Ahead of a drone's payload bay, one frame joins the nose to two upright keels that carry the wing. Widths are from the centre plane, heights from the ground.

- Skin, bonded all round: inside about 274 mm wide, from 107 to 397 high.
- Keels: 4 mm thick, at ±80, behind the frame. Each ends in two tabs 24 mm high and 4 mm long, centred at heights 288 and 336.
- Longerons: 10 mm tubes passing through at ±100, height 240.
- The belly hatch's front edge closes against the frame; the fixed skin ends halfway across its thickness.
- Battery leads pass within ±65, between heights 280 and 340.
- The nose holds 9.8 kg of packs; allow 2.5 g.
- One per aircraft, 80 a year.

The nose load, about 240 N from the packs, arrives through the skin and the longerons and leaves through the keels. All of them cross or meet one plane, so the frame is a flat ring of birch plywood, laser cut.

It is 4 mm thick. That matches the length of the keels' tabs, which end flush, and gives the fixed skin and the hatch nearly 2 mm each to lie on. The four tab slots are 24.2 × 4.2 mm, so the keels locate themselves while the adhesive cures.

The middle is open from height 146 to 372. Above, the opening is 136 mm wide: that passes the leads and leaves about 10 mm of wood inside each slot. Below, it widens to 170 mm, which still leaves about 10 mm beside each longeron. Corner radii of 20 and 40 mm keep cracks from starting. The solid band at the bottom, 39 mm deep, ties the two sides together.

The model, in CadQuery:

```python
"""Front bay frame, laid flat: x runs across from the centre plane, y up from the ground, z aft from the front face.

In HULL, and for the frame's place, x runs aft from the nose instead.
"""

import math
import cadquery as cq

LEFT, RIGHT = -1, 1
SIDES = (LEFT, RIGHT)
GLUE = 0.15  # bond line
PLY = 4
LENGTH = 1880
NOSE_Z, NOSE_FLAT = 210, 0.5
HULL = [  # x, half width, bottom, top, fullness (2 is an ellipse)
    (-NOSE_FLAT, 0, NOSE_Z, NOSE_Z, 2), (4, 20, 190, 232, 2), (25, 49, 165, 267, 2.1), (100, 90, 131, 319, 2.15), (250, 121, 111, 368, 2.2),
    (450, 137, 106, 396, 2.3), (700, 141, 106, 402, 2.3), (950, 136, 117, 399, 2.3), (1150, 116, 152, 392, 2.25), (1350, 88, 203, 385, 2.2),
    (1600, 56, 262, 378, 2.1), (LENGTH, 35, 300, 370, 2)]
HULL_WALL = 1
HULL_IN = HULL_WALL + GLUE
FRONT_BAY_FRAME = 509
LONGERON_Y, LONGERON_Z, LONGERON = 100, 240, (10, 8, 760)  # outside, bore, length
KEEL_Y = 80
KEEL_BOTTOM = 268
KEEL_TABS = (288, 336)
TAB = 24


def blend(rows, at):
    """The values between rows (key, value, ...), on smooth curves that never overshoot."""
    k = min(max(sum(row[0] <= at for row in rows) - 1, 0), len(rows) - 2)
    step = lambda i: rows[i + 1][0] - rows[i][0]
    rate = lambda i, j: (rows[i + 1][j] - rows[i][j]) / step(i)

    def slope(i, j):
        if i in (0, len(rows) - 1):
            return rate(min(i, len(rows) - 2), j)
        a, b, p, q = rate(i - 1, j), rate(i, j), step(i - 1), step(i)
        return 3 * (p + q) / ((2 * q + p) / a + (q + 2 * p) / b) if a * b > 0 else 0

    h = step(k)
    t = (at - rows[k][0]) / h
    return [(1 + 2 * t) * (1 - t) ** 2 * rows[k][j] + t * (1 - t) ** 2 * h * slope(k, j) + t * t * (3 - 2 * t) * rows[k + 1][j] + t * t * (t - 1) * h * slope(k + 1, j)
            for j in range(1, len(rows[0]))]


def shrunk(row_at, x, inset):
    """The row (half width, bottom, top, fullness) of a surface that lies inset inside a body."""
    near = [(row_at(x + inset * math.sin(a)), inset * math.cos(a)) for a in map(math.radians, range(-84, 85, 6))]
    return min(r[0] - d for r, d in near), max(r[1] + d for r, d in near), min(r[2] - d for r, d in near), row_at(x)[3]


def oval(half, bottom, top, fullness, start=180):
    middle = (bottom + top) / 2
    points = []
    for k in range(24):
        c, s = math.cos(math.radians(start + 15 * k)), math.sin(math.radians(start + 15 * k))
        reach = (abs(c) ** fullness + abs(s) ** fullness) ** (-1 / fullness)
        points.append((half * c * reach, middle + (top - middle if s > 0 else middle - bottom) * s * reach))
    return cq.Workplane("XY").spline(points, periodic=True, parameters=list(range(len(points) + 1)), makeWire=True)


HULL_BY_ROOT = [(math.sqrt(x + NOSE_FLAT), *rest) for x, *rest in HULL]  # the nose is round where sizes follow the root of x


def hull_row(x, inset):
    return shrunk(lambda at: blend(HULL_BY_ROOT, math.sqrt(max(at + NOSE_FLAT, 0))), x, inset)


def frame_outline(x, thick=PLY, inset=HULL_IN):
    a, b = hull_row(x, inset), hull_row(x + thick, inset)
    return oval(min(a[0], b[0]), max(a[1], b[1]), min(a[2], b[2]), a[3])


def longeron_holes():
    return (
        cq.Workplane("XY")
        .pushPoints([(side * LONGERON_Y, LONGERON_Z) for side in SIDES])
        .circle(LONGERON[0] / 2 + 0.1)
        .extrude(PLY)
    )


def window(wide, bottom, top, radius):
    return (
        cq.Workplane("XY", origin=(0, (bottom + top) / 2, 0))
        .rect(wide, top - bottom)
        .extrude(PLY)
        .edges("|Z")
        .fillet(radius)
    )


x = FRONT_BAY_FRAME

keel_slots = (
    cq.Workplane("XY")
    .pushPoints([(side * KEEL_Y, z) for side in SIDES for z in KEEL_TABS])
    .rect(PLY + 0.2, TAB + 0.2)
    .extrude(PLY)
)

result = (
    frame_outline(x)
    .extrude(PLY)
    .cut(window(2 * KEEL_Y - 24, KEEL_BOTTOM - 20, 372, radius=20))
    .cut(window(2 * LONGERON_Y - 30, 146, KEEL_BOTTOM - 6, radius=40))
    .cut(keel_slots)
    .cut(longeron_holes())
)
```
